Five of these per machine, 1,500 a year, hold the cable looms of a diesel-driven sprayer away from its engine.

Four stand along the inside of a hull side plate and one stands on a steel deck; I want a single piece for both places. Take the deck's top as height zero. The side plate's upper edge is at 30, so only the part below that can be attached there. An engine cover stands 40 mm from the plate.

Up to six cables, 5 to 11 mm thick, pass one above the other with their centres between heights 16 and 61. They run in a bought oval rubber grommet that needs an opening of 62 by 16 mm in 3 mm sheet and covers 3 mm around it. The cables weigh little, but the engine shakes them. All of it gets wet.

The grommet fixes the sheet at 3 mm and the opening at 62 by 16, with fully round ends. What remains is where to put the steel around it.

The plate is 29.5 wide and 78 high. On the side toward the hull there are 9 mm beside the opening, which leaves 6 mm outside the grommet's lip for a weld. On the engine's side 4.5 mm is enough, and the edge stays 10.5 mm from the engine cover. Below the opening there are again 9 mm, so the same plate can be welded by its foot to the deck. On the side plate it is welded along its long edge from the corner radius at height 3 up to 30, which is 27 mm.

The opening runs from height 9 to 71 and takes the whole stack of cables.

It is laser-cut from S235, which welds to the hull without trouble, with 3 mm corner radii. It needs no bend, so no left and right versions arise.

CAD program (CadQuery, mm):

```python
"""Loom guide. The looms run in its slot. The deck's top, the brief's height zero, is at z = 305; the edge toward the hull's side plate is at x = -17"""

import cadquery as cq

NOSE_DECK_Z = 300
NOSE_DECK_T = 5
FLOOR_Z = NOSE_DECK_Z + NOSE_DECK_T
LOOM_Z = (321, 332, 343, 352, 358, 366)

slot_bottom = LOOM_Z[0] - 7
slot_top = LOOM_Z[-1] + 10

loom_slot = (
    cq.Workplane("XZ", origin=(0, 0, (slot_bottom + slot_top) / 2))
    .slot2D(slot_top - slot_bottom, 16, 90)
    .extrude(-3)
)

piece = (
    cq.Workplane("XY", origin=(-17, 0, FLOOR_Z))
    .box(12.5 + 17, 3, LOOM_Z[-1] + 17 - FLOOR_Z, centered=False)
    .edges("|Y")
    .fillet(3)
    .cut(loom_slot)
)

result = piece
```
